The 437 MHz, 0.2 W transmitter in a small satellite sits right under a sensitive receiver. We need a screen over its circuit, joined to the ground copper of its board.

Datum: the point midway between the board's two connector rows, on its upper face. The rows run along y at x = ±22, 28 mm long, and their pins stand 1.2 mm up; they belong inside the screen. The board's edges are at x = ±26.5. Screw heads 5.6 mm across sit at (±22, ±27.75) and must stay free for a driver. The receiver board's underside is 11.4 mm up.

It sees launch vibration and vacuum, and air must be able to leave it. It is fitted once and has to come off only for repair. Quantity: two a year.

The screen has to be soldered to the board, so it is brass, C260, which takes solder without plating. At 0.3 mm it is light, and it can be laser cut flat and folded. Two a year do not justify a drawing die.

It measures 50 x 46 mm outside. The long way, that puts both connector rows inside and leaves 1.5 mm of board beyond each wall for the solder. The other way, the walls stop 1.95 mm short of the screw heads. The height is 6 mm, which leaves 5.4 mm under the receiver board.

Four plain walls fold down from the top at 0.3 mm inside radius. Their ends stop short of the corners, so the blank needs no overlapping tabs and the folds do not collide. The slits left there are about 1.3 mm wide and 6 mm high. It is the longer side that decides how much leaks, and 6 mm is under a hundredth of the wavelength of 686 mm. The slits also let the air out.

The model, in build123d:

```python
"""Shield can."""

from build123d import *

HALF = 50
SHEET = 1.5
BEND_R = 1.5
CAN_SIZE = (50, 46, 6)
CAN_T = 0.3
HIGH = (Align.CENTER, Align.CENTER, Align.MAX)


def side(k, out=HALF):
    """The outside of side k as a plane: u to the right, z up."""
    return Plane(Rot(0, 0, 90 * k) * Plane.XZ.offset(out).location)


def outline(corners):
    """A polygon through (u, v) or (u, v, radius)."""
    with BuildSketch() as sketch:
        add(Face(Wire.make_polygon([c[:2] for c in corners])))
        for u, v, r in (c for c in corners if len(c) == 3):
            fillet(sketch.vertices().sort_by_distance((u, v))[0], r)
    return sketch.sketch


def bend(face, level, u0, u1, way, t=SHEET, r=BEND_R):
    """A square bend on side 0 from the level z to the upright face, which goes up (way 1) or down (-1)."""
    with BuildPart() as zone:
        with BuildSketch(Plane.YZ.offset(u0)):
            with Locations((r + t - face, level + way * (r + t))):
                Circle(r + t)
                Circle(r, mode=Mode.SUBTRACT)
                Rectangle(2 * (r + t), 2 * (r + t), align=(Align.MAX, Align.MAX if way > 0 else Align.MIN), mode=Mode.INTERSECT)
        extrude(amount=u1 - u0)
    return zone.part


def flange(face, level, rim, way=1, t=SHEET, r=BEND_R):
    """A bend on side 0 with its flange, whose free edge runs through the points rim from left to right."""
    u0, u1, root = rim[0][0], rim[-1][0], level + way * (r + t)
    with BuildPart() as part:
        add(bend(face, level, u0, u1, way, t, r))
        with BuildSketch(side(0, face)):
            add(outline([(u0, root), *rim, (u1, root)]))
        extrude(amount=t, dir=(0, 1, 0))
    return part.part


x, y, z = CAN_SIZE[0] / 2, CAN_SIZE[1] / 2, CAN_SIZE[2]
with BuildPart() as can:
    with Locations((0, 0, z)):
        Box(2 * x - 4 * CAN_T, 2 * y - 4 * CAN_T, CAN_T, align=HIGH)
    for turn, face, half in ((0, y, x), (90, x, y), (180, y, x), (270, x, y)):
        add(flange(face, z, [(way * (half - 4 * CAN_T), 0) for way in (-1, 1)], -1, CAN_T, CAN_T), rotation=(0, 0, turn))

result = can.part
```
